This part carries the right end of a switch on an earthed panel and stops its shaft at on and off. Datum: shaft axis and the floor of the recess in the housing's end.

- Housing recess: 2.5 mm deep, 75.6 mm high, from 17.8 mm forward, open rearward. Two M4 studs: 12 mm forward at 32.5 mm up, and diagonally opposite.
- Cover two spring channels, up to 16.5 mm wide, to 36 mm up and down.
- Panel: 53.5 mm behind the axis, with M6 screws 25 mm up and down, 13.75 mm outward. Room ends 33.75 mm outward.
- Two opposite 20° shaft wings, reaching 16.5 and 14.6 mm, stand 2.3 mm out of the recess floor. Each turns 91° between stops, the longer centred on straight up.
- A 30 mm ring on the outer face, bored 22.5 mm for the shaft, brings 1,040 N.
- The handle puts 21 Nm on the stops and 230 N down at the axis.
- 50,000 a year.

One panel screw can take (230 × 53.5 + 21,000)/50 = 670 N. In 2.5 mm S355 steel, half of the 75 mm wide foot then sees 670 × 12.5/(37.5 × 2.5²/6), about 210 MPa. At 2 mm it would be over 330 MPa, close to the 355 MPa yield, and the wings would touch the ring.

A progressive die pierces and bends the plate, with an inside radius of one thickness; it is zinc plated only after the ring is welded on, as zinc under the weld gives fumes and pores.

Each stop notch spans 111°: the travel plus a wing. Their radii are 16.8 and 14.8 mm, so the longer wing enters only one of them and the shaft cannot go in half a turn out. If the shorter wing stops alone, it presses with 21,000/(3 × 2.3 × 13.1) = 230 MPa.

Between the notches 69° of rim remains at front and rear, where the ring can be welded. The 23.2 mm hole stays clear of the shaft and leaves the bearing to the ring.

The part in build123d (millimetres):

```python
"""Right plate."""

from build123d import *

WIDTH = 176.5
DEPTH = 72.5
PITCH = 37.5
TRAVEL, OVERTRAVEL = 90, 0.5  # from on to off; the stops lie a little beyond, for play in the shaft
FIT = 0.3
BODY_D = 38
END_L = 31.25
STUD_Y = 12
STUD_Z = 32.5
STUDS = ((-STUD_Y, STUD_Z), (STUD_Y, -STUD_Z))
SPARES = tuple((-y, z) for y, z in STUDS)
PLATE_T, PLATE_H, PLATE_FRONT, PLATE_R = 2.5, 75, 17.5, 2.5
PANEL_Y = DEPTH - BODY_D / 2
SEAT_L = END_L - PLATE_T
PLATE_X = PITCH + SEAT_L
FOOT_L = WIDTH / 2 - PLATE_X
SLOT_W, SLOT_L, SLOT_PITCH = 7, 12, 50  # for M6 bolts at 160 x 50
SHAFT_HOLE, STUD_HOLE = 23.2, 4.5
CREST = 16.5
WING_REACH, WING_ANGLE = (CREST, 14.5), 20  # unequal, so that the shaft goes in one way only


def wings(grow, angle, turn):
    """Two opposite sectors."""
    with BuildSketch() as sectors:
        for reach, way in zip(WING_REACH, (turn, turn + 180)):
            with BuildLine():
                arc = CenterArc((0, 0), reach + grow, way - angle / 2, angle)
                Polyline(arc @ 1, (0, 0), arc @ 0)
            make_face()
    return sectors.sketch


def shaft_hole(stops):
    with BuildSketch() as hole:
        Circle(SHAFT_HOLE / 2)
        if stops:  # the ends of these notches stop the shaft's wings
            add(wings(FIT, TRAVEL + 2 * OVERTRAVEL + WING_ANGLE, 90))
    return hole.sketch


stops = True

with BuildPart() as plate:
    with BuildSketch() as angle:
        Polygon((0, -PLATE_FRONT), (PLATE_T, -PLATE_FRONT), (PLATE_T, PANEL_Y - PLATE_T), (FOOT_L, PANEL_Y - PLATE_T),
                (FOOT_L, PANEL_Y), (0, PANEL_Y), align=None)
        fillet(angle.vertices().sort_by_distance((PLATE_T, PANEL_Y - PLATE_T))[0], PLATE_R)
        fillet(angle.vertices().sort_by_distance((0, PANEL_Y))[0], PLATE_R + PLATE_T)
    extrude(amount=PLATE_H / 2, both=True)
    with BuildSketch(Plane.XZ.offset(-PANEL_Y)):
        with Locations((FOOT_L, SLOT_PITCH / 2), (FOOT_L, -SLOT_PITCH / 2)):
            SlotOverall(2 * SLOT_L, SLOT_W)
    extrude(amount=PLATE_T, mode=Mode.SUBTRACT)
    with BuildSketch(Plane.YZ):
        add(shaft_hole(stops))
        with Locations(*STUDS, *SPARES):
            Circle(STUD_HOLE / 2)
    extrude(amount=PLATE_T, mode=Mode.SUBTRACT)

result = plate.part
```
